A camera head hangs below a drone from a small motor that turns it about the vertical. This part shields the motor from rain and knocks, and seats the slip ring that feeds the head.

Datum: underside of the damper plate above, on the motor's axis.

- Motor: 34 mm diameter, 31.1 mm long; the lower part of its can turns.
- A fork is bolted to the motor's lower end, 33.1 mm below the datum, and turns with it.
- Four M2.5 screws come through the plate into the motor, on a 20 mm circle at 45°.
- Slip ring: 12.5 mm diameter, on the axis.
- Motor lead: in a 6 mm bush, 13 mm ahead of the axis.
- The head weighs about 0.4 kg. 300 a year.

The motor and the fork leave exactly 2 mm under the plate, so the cup's roof is 2 mm thick. The four screws clamp it between plate and motor through 2.9 mm holes. The screws carry the head's weight straight up to the plate, and the side wall carries nothing.

That wall can be thin. It is 38 mm outside and 35.2 mm inside, which is 1.4 mm of metal and leaves 0.6 mm around the turning can. The rim ends 32.3 mm down, 0.8 mm above the fork: close enough to shed rain, and clear when the fork turns.

A central hole of 12.6 mm takes the slip ring with a thin glue line, and a 6.1 mm hole takes the lead's bush.

I turn it from 6061-T6. The wall and both bores come out true to each other, aluminium draws heat from the motor's base, and 300 cups need no tooling. It is anodised.

The model, in build123d:

```python
"""Pan housing."""

import math
from build123d import *

BOND = 0.1
M2_5 = 2.9
CABLE_BUSH = (5, 6, 4.5)
BRACKET_Z = 307
GIMBAL_DAMPER = (10, 10)
GIMBAL_PLATE_T = 1.9
PAN_D = 38
PAN_PCD = 20
YOKE_TOP = 262
GIMBAL_PLATE_Z = BRACKET_Z - GIMBAL_DAMPER[1] - GIMBAL_PLATE_T
PAN_MOTOR = (34, GIMBAL_PLATE_Z - 2 - YOKE_TOP)
SLIP_RING = (12.5, 25.5)
PAN_LEAD = (0, -13)
UNDER = (Align.CENTER, Align.CENTER, Align.MAX)
CUT = Mode.SUBTRACT


def outline(points, plane=Plane.XY):
    """A closed sketch. A third number at a corner rounds it, or chamfers it if negative."""
    corners = []
    for k, (x, y, *size) in enumerate(points):
        if size and size[0] < 0:
            here = Vector(x, y)
            corners += [here + (Vector(other[:2]) - here).normalized() * -size[0] for other in (points[k - 1], points[(k + 1) % len(points)])]
        else:
            corners.append(Vector(x, y))
    with BuildSketch(plane) as sketch:
        with BuildLine():
            Polyline(*corners, close=True)
        make_face()
        for x, y, *size in points:
            if size and size[0] > 0:
                fillet(sketch.vertices().sort_by_distance((x, y, 0))[0], size[0])
    return sketch.sketch


def half_section(points):
    """Radius and height of a turned piece."""
    return outline(points, Plane.XZ)


def circle_of(diameter, count=4, start=45):
    return [(diameter / 2 * math.cos(a), diameter / 2 * math.sin(a)) for a in (math.radians(start + 360 * k / count) for k in range(count))]


def level(z):
    return Plane.XY.offset(z)


def holes(plane, points, diameter, depth):
    """Plain holes from a plane into the piece that is being built."""
    with Locations(plane), Locations(*points):
        Cylinder(diameter / 2, depth, align=UNDER, mode=CUT)


bore, rim, lead = PAN_MOTOR[0] / 2 + 0.6, YOKE_TOP + 0.8 - GIMBAL_PLATE_Z, (SLIP_RING[0] + BOND) / 2
with BuildPart() as housing:
    revolve(half_section([(lead, 0), (PAN_D / 2, 0, -0.8), (PAN_D / 2, rim, -0.5), (bore, rim, -0.3), (bore, -2), (lead, -2)]), Axis.Z)
    holes(level(0), circle_of(PAN_PCD), M2_5, 2)
    holes(level(0), [PAN_LEAD], CABLE_BUSH[1] + BOND, 2)

result = housing.part
```
